Behind a mower's sprung bumper, two posts and their springs must be kept free of water, grass and grit by a flexible cover, 2,000 a year. It bridges 40 mm between two facing plates and must follow when the bumper moves in by 22 mm, thousands of times, outdoors. Each plate has a rim 3 mm high to hold it, 99 mm wide and 35 high outside with rounded corners, from 16.5 mm below the posts' axis to 18.5 above. Inside, springs and screw heads take up 42 mm to each side of the middle and 8 mm above and below the axis.

The cover has to shorten from 40 to 18 mm without touching the springs, so it is a bellows in EPDM, which keeps its flex outdoors.

A 3 mm cuff at each end stretches over its rim by 0.3 mm a side. That is only 0.7% of its length round the rim, which moulding tolerance can use up, and it does not press on the long straight sides. The stretch alone would therefore neither hold the cuffs nor keep water out, so both are glued to their rims all round, with cyanoacrylate over a primer on the EPDM and on the fixed plate, which is acetal; the bumper's plate is ASA and needs none. To take the bumper off later, the bellows has to be cut and a new one glued on. Between the cuffs lie four folds, each 4.5 mm deep. They fold inward from a 102 × 38 mm outline, and at rest leave 44.7 mm to each side and at least 11.7 mm above and below the axis, clear of the springs and screw heads.

The wall is 1.8 mm measured across the outline, which is about 1.2 mm through a sloping flank. Eight flanks pressed flat take 10 mm, and the closed bumper leaves 12 between the cuffs, so the folds do not go solid. That margin is small.

It is moulded in one piece round a core. To come off the core, the narrow roots must stretch by about an eighth, which EPDM does readily.

CAD program (CadQuery, mm):

```python
"""Bumper bellows, drawn standing on the fixed plate: Z runs along the posts toward the bumper, Y points up, and the origin is level with the posts' axis, midway between them."""

import cadquery as cq

WALL = 3

CHASSIS_FRONT = 395
CARRIER_BACK = 438
BELLOWS_OUTLINE, BELLOWS_FOLDS, FOLD_DEEP, BELLOWS_WALL, CUFF = (-51, 51, -18, 20, 7), 4, 4.5, 1.8, 3  # both cuffs are glued to their rims all round


def outline(inset, z):
    """The rounded outline at height z, moved inward by inset."""
    x0, x1, y0, y1, r = BELLOWS_OUTLINE
    return (
        cq.Sketch()
        .rect(x1 - x0 - 2 * inset, y1 - y0 - 2 * inset)
        .vertices()
        .fillet(r - inset)
        .moved(cq.Location(cq.Vector((x0 + x1) / 2, (y0 + y1) / 2, z)))
    )


GUIDE_FACE = CHASSIS_FRONT + WALL


def bellows_body(inset):
    long = CARRIER_BACK - GUIDE_FACE
    step = (long - 2 * CUFF) / (2 * BELLOWS_FOLDS)
    rows = [(0, 0), *[(FOLD_DEEP * (k % 2), CUFF + k * step) for k in range(2 * BELLOWS_FOLDS + 1)], (0, long)]
    return cq.Workplane("XY").placeSketch(*[outline(inset + deep, z) for deep, z in rows]).loft(ruled=True)


bellows = bellows_body(0).cut(bellows_body(BELLOWS_WALL))

result = bellows
```
